At both ends of a motor's stator stack, wire must turn round the teeth without touching iron. The stack has a 45 mm bore and twelve teeth 5.8 mm wide with 9.1 mm tips; its slots run from 23.9 to 33.5 mm radius, and slot film stands 2.5 mm out of them. Four 2 mm holes at radius 35 mm, in line with teeth, serve for location. Each coil builds up 2.3 mm over the tooth near the tip and 3.8 mm near the back. At one end, 24 pins of 1 mm stand 34.6 mm out along each tooth and 3 mm to either side, and a ring-shaped board rests 8 mm above the iron. The surrounding bore is 74 mm and also holds 0.25 mm sleeving. Expect 115 °C and a 1500 V test; 40,000 pieces a year.

One moulding serves both ends; only the end with the board gets pins. That saves a second tool, and PBT-GF30 V0 stands the winding's heat.

The ring repeats the stack's slots, so the slot film passes straight on into it. It is 3.25 mm thick, more than the film's 2.5 mm. Over each tooth the edges are rounded to 0.75 mm, so the wire's enamel is not bent over a sharp corner.

Cheeks at the tips rise to 6.5 mm, above the 5.5 mm that the coil reaches there, and keep turns from slipping toward the rotor. Between the teeth, twelve posts 8 mm high carry the board about 1 mm above the highest wire. Pin holes are 0.9 mm wide and 2 mm deep for a press fit. Four tapered pegs locate the ring. It is 72.4 mm outside, which leaves room for the sleeving, and 45.6 mm inside, just back from the iron's bore.

The model, in build123d:

```python
"""End insulator. One moulding serves both ends of the stack; only the rear one gets pins."""

import math
from build123d import *

TEETH, STATOR_ID = 12, 45
TOOTH_W, TIP_W, TIP_BACK, TIP_R, SLOT_BACK, SLOT_R = 5.8, 9.1, 23.9, 0.3, 33.5, 0.8
PEG_R, PEG_HOLE, PEG_L = 35, 2, 2.5
INSULATOR_D, INSULATOR_ID, SADDLE_T, SADDLE_R = 72.4, 45.6, 3.25, 0.75
CHEEK_H, POST_H, POST_W, POST_BACK, PLASTIC_DRAFT = 6.5, 8, 7, 36, 1
PIN_SEAT_D = 0.9
PIN_SUNK = 2
PIN_AT = (34.6, 3)
DOWN = (Align.CENTER, Align.CENTER, Align.MAX)


def lean(height, degrees):
    return height * math.tan(math.radians(degrees))


def pinwheel(x, y):
    return [(x, y), (-y, x), (-x, -y), (y, -x)]


TOOTH_ANGLES = [k * 360 / TEETH for k in range(TEETH)]
PINS = [tuple(Vector(PIN_AT[0], side * PIN_AT[1]).rotate(Axis.Z, a))[:2] for a in TOOTH_ANGLES for side in (-1, 1)]


def corners_at(sketch, *points):
    return [v for v in sketch.vertices() if any(math.dist((v.X, v.Y), p) < 0.01 for p in points)]


def across_slot(side):
    """Points beside the tooth on +x, mirrored to its neighbour, in the order in which a line round the slot meets them."""
    return [tuple(Vector(x, -y).rotate(Axis.Z, 360 / TEETH))[:2] for x, y in side[::-1]]


def slot_wall():
    """Corners of a slot's wall from one tooth tip to the next; the slot lies between the tooth on +x and its neighbour."""
    side = [(TIP_BACK, TIP_W / 2), (TIP_BACK, TOOTH_W / 2), (SLOT_BACK, TOOTH_W / 2)]
    return [*side, (SLOT_BACK, lean(SLOT_BACK, 180 / TEETH)), *across_slot(side)]


def slot_outline():
    mouth = [(STATOR_ID / 2 - 1.5, TIP_W / 2)]
    with BuildSketch() as slot:
        Polygon(*mouth, *slot_wall(), *across_slot(mouth), align=None)
        fillet(corners_at(slot, *slot_wall()[1:-1]), SLOT_R)
        fillet(corners_at(slot, slot_wall()[0], slot_wall()[-1]), TIP_R)
    return slot.sketch


def toothed_ring(outside, inside):
    with BuildSketch() as ring:
        Circle(outside / 2)
        Circle(inside / 2, mode=Mode.SUBTRACT)
        with PolarLocations(0, TEETH):
            add(slot_outline(), mode=Mode.SUBTRACT)
    return ring.sketch


PEGS = pinwheel(PEG_R, 0)

with BuildPart(mode=Mode.PRIVATE) as rounding:
    with BuildSketch(Plane.YZ.offset(TIP_BACK + 0.45)) as section:
        with Locations((0, SADDLE_T)):
            Rectangle(TOOTH_W + 0.2, 2 * SADDLE_R)
        RectangleRounded(TOOTH_W, 2 * SADDLE_T, SADDLE_R, mode=Mode.SUBTRACT)
    extrude(amount=SLOT_BACK - TIP_BACK - 0.9)
with BuildPart(mode=Mode.PRIVATE) as uprights:
    with BuildSketch(Plane.XY.offset(SADDLE_T)):
        side = TIP_W / 2 - TIP_R - 0.1
        Polygon((INSULATOR_ID / 2 + 0.05, -side), (TIP_BACK, -side), (TIP_BACK, side), (INSULATOR_ID / 2 + 0.05, side), align=None)
    extrude(amount=CHEEK_H - SADDLE_T, taper=PLASTIC_DRAFT)
    apex = SLOT_BACK / math.cos(math.pi / TEETH) + 0.1
    with BuildSketch(Plane.XY.offset(SADDLE_T).rotated((0, 0, 180 / TEETH))):
        inner = apex - lean(POST_W / 2, 180 / TEETH)
        Polygon((inner, -POST_W / 2), (POST_BACK, -POST_W / 2), (POST_BACK, POST_W / 2), (inner, POST_W / 2), (apex, 0), align=None)
    extrude(amount=POST_H - SADDLE_T, taper=PLASTIC_DRAFT)
with BuildPart() as part:
    extrude(toothed_ring(INSULATOR_D, INSULATOR_ID), SADDLE_T)
    with PolarLocations(0, TEETH):
        add(rounding.part, mode=Mode.SUBTRACT)
        add(uprights.part)
    with Locations(*PEGS):
        Cone(PEG_HOLE / 2 - 0.2, PEG_HOLE / 2 - 0.1, PEG_L, align=DOWN)
    with Locations(*[(x, y, SADDLE_T) for x, y in PINS]):
        Cylinder(PIN_SEAT_D / 2, PIN_SUNK, align=DOWN, mode=Mode.SUBTRACT)

result = part.part
```
